A 100 g battery rides on this roof plate of a small camera quadcopter and presses with 10 N in hard pull-outs. The plate joins six M3 posts at x -53.6, -24.1 and 57.4, y ±12.1, from the craft's centre with the nose toward -x. It also holds the upper edges of two 1.5 mm camera sheets centred on y ±10.85, whose 5 mm tabs come up at x -45.6 and -32.6. The lens, about 12 mm across, tilts upward between them and must not hit the plate. Propellers 76.2 mm across turn about (±41.2, ±62.7). Mass and price both matter; the yearly need is 1,000.

The long bay between the middle and rear posts, 81.5 mm, sets the thickness. With 10 N at its middle, the worst section between windows is 21 mm wide and carries 186 N mm. At 1.5 mm thick that is 186 / (21 x 1.5² / 6) = 24 MPa, about a fifth of what phenolic laminate bears. The sheet is light and cheap, and routing cuts outline and windows together.

The plate is about 118 mm long and 43 mm at its widest, which still leaves nearly 9 mm to the propeller discs. Its front edge has a round-ended notch back to x -43.7, about 15 mm wide where the rounding starts, so the lens can tilt up through it. Tab slots are 5.1 x 1.75 mm with relieved corners and a 0.3 mm lead-in underneath, because the plate is lowered over all four tabs at once.

The part in FreeCAD (millimetres):

```python
"""Top plate."""

import math

import FreeCAD as App
import Part
from FreeCAD import Vector

TOP_T = 1.5
CAMERA_T = 1.5
M3_CLEAR = 3.2
LEAD_IN = 0.3
NOSE_X, CAGE_X, TAIL_X, STANDOFF_Y = -53.6, -24.1, 57.4, 12.1
NOSE_HOLES, CAGE_HOLES, TAIL_HOLES = ([(x, -STANDOFF_Y), (x, STANDOFF_Y)] for x in (NOSE_X, CAGE_X, TAIL_X))
BODY_HALF = 15.7
TOP_OUTLINE = [(-43.7, 6.9, 6.8), (-57, 8.8, 3.4), (-57, BODY_HALF, 3.4), (-23.5, BODY_HALF, 20), (-14, 19.5, 4), (-8, 17.6, 20),
               (5.5, 17.6, 28), (16.2, 22, 5), (27.5, BODY_HALF, 22), (60.2, BODY_HALF, 3.8), (61.5, 8, 3), (52.2, 0, 3.6)]
TOP_ARROW = [(-39.3, 0, 14), (-40.6, 6.9, 1.6), (-28.9, 0, 1.6)]
TOP_DIAMOND = [(17.4, 0, 1.7), (25.3, 5.4, 2.5), (38.9, 1.3, 1.7)]
TOP_SIDE_WINDOWS = [[(-23.6, 4, 1), (-6, 4, 1), (-19.1, 12.4, 1), (-20, 7.3, 5)],
                    [(0.3, 4.2, 2), (12.9, 4.2, 2), (23.3, 11.6, 2), (16.6, 15.8, 1.5), (6, 11.6, 28), (-7.1, 11.3, 0.8)],
                    [(33.6, 9.5, 1.1), (33.6, 7.2, 1.1), (41, 4, 2), (46, 4, 2), (50.9, 7.6, 1), (50.9, 9.5, 1)]]
CAMERA_GAP = 20.2
CAMERA_Y = (CAMERA_GAP + CAMERA_T) / 2
SLOT_PLAY = 0.25  # across the tabs, so that the slots take the thickest sheet of this size
SLOT_W, RELIEF_D, RELIEF_IN = CAMERA_T + SLOT_PLAY, 1.3, 0.55
TOP_TABS = ((-45.6, -32.6), 5, 0.1)  # places along x, length, and the slot's play along it


def other_side(corners):
    return [(x, -y, r) for x, y, r in corners]


def both_halves(half):
    return half + other_side([c for c in reversed(half) if c[1]])


def outline(corners, z=0):
    """A closed wire through corners (x, y, radius), at height z."""
    points = [Vector(x, y, z) for x, y, r in corners]
    arcs = []
    for i, (x, y, r) in enumerate(corners):
        p = points[i]
        u = (points[i - 1] - p).normalize()
        v = (points[(i + 1) % len(points)] - p).normalize()
        half_angle = u.getAngle(v) / 2
        reach = r / math.tan(half_angle)
        middle = p + (u + v).normalize() * (r / math.sin(half_angle) - r)
        arcs.append((p + u * reach, middle, p + v * reach))
    edges = []
    for i, (start, middle, end) in enumerate(arcs):
        edges.append(Part.LineSegment(arcs[i - 1][2], start).toShape())
        edges.append(Part.Arc(start, middle, end).toShape())
    return Part.Wire(edges)


def through(wire):
    return Part.Face(wire).extrude(Vector(0, 0, TOP_T))


def tab_places(tabs_x):
    return [Vector(x, side * CAMERA_Y, 0) for side in (-1, 1) for x in tabs_x]


def tab_slots(tabs_x, length, play):
    """Slots for the camera plates' tabs, with their corners relieved."""
    w, h, r = (length + play) / 2, SLOT_W / 2, RELIEF_D / 2
    relief_x = w - RELIEF_IN
    end_y = h - math.sqrt(r ** 2 - RELIEF_IN ** 2)
    side_x = relief_x - r
    d = r * math.sqrt(0.5)
    edges = []
    for s in (1, -1):
        end_start, end_stop = Vector(s * w, -s * end_y, 0), Vector(s * w, s * end_y, 0)
        side_start, side_stop = Vector(s * side_x, s * h, 0), Vector(-s * side_x, s * h, 0)
        next_end = Vector(-s * w, s * end_y, 0)
        edges += [Part.LineSegment(end_start, end_stop).toShape(),
                  Part.Arc(end_stop, Vector(s * (relief_x + d), s * (h + d), 0), side_start).toShape(),
                  Part.LineSegment(side_start, side_stop).toShape(),
                  Part.Arc(side_stop, Vector(-s * (relief_x + d), s * (h + d), 0), next_end).toShape()]
    slot = through(Part.Wire(edges))
    return [slot.translated(place) for place in tab_places(tabs_x)]


def slot_mouths(tabs_x, length, play):
    """Those slots' lead-in."""
    rings = []
    for z, grow in ((0, LEAD_IN), (LEAD_IN, 0)):
        w, h, r = (length + play) / 2 + grow, SLOT_W / 2 + grow, LEAD_IN + grow
        rings.append(outline([(-w, -h, r), (w, -h, r), (w, h, r), (-w, h, r)], z))
    mouth = Part.makeLoft(rings, True, True)
    return [mouth.translated(place) for place in tab_places(tabs_x)]


plate = through(outline(both_halves(TOP_OUTLINE)))
windows = [through(outline(window)) for window in
           (both_halves(TOP_ARROW), both_halves(TOP_DIAMOND), *TOP_SIDE_WINDOWS, *map(other_side, TOP_SIDE_WINDOWS))]
holes = [Part.makeCylinder(M3_CLEAR / 2, TOP_T, Vector(x, y, 0)) for x, y in NOSE_HOLES + CAGE_HOLES + TAIL_HOLES]
plate = plate.cut(windows + tab_slots(*TOP_TABS) + holes)
plate = plate.cut(slot_mouths(*TOP_TABS))

result = plate
Part.show(result)
```
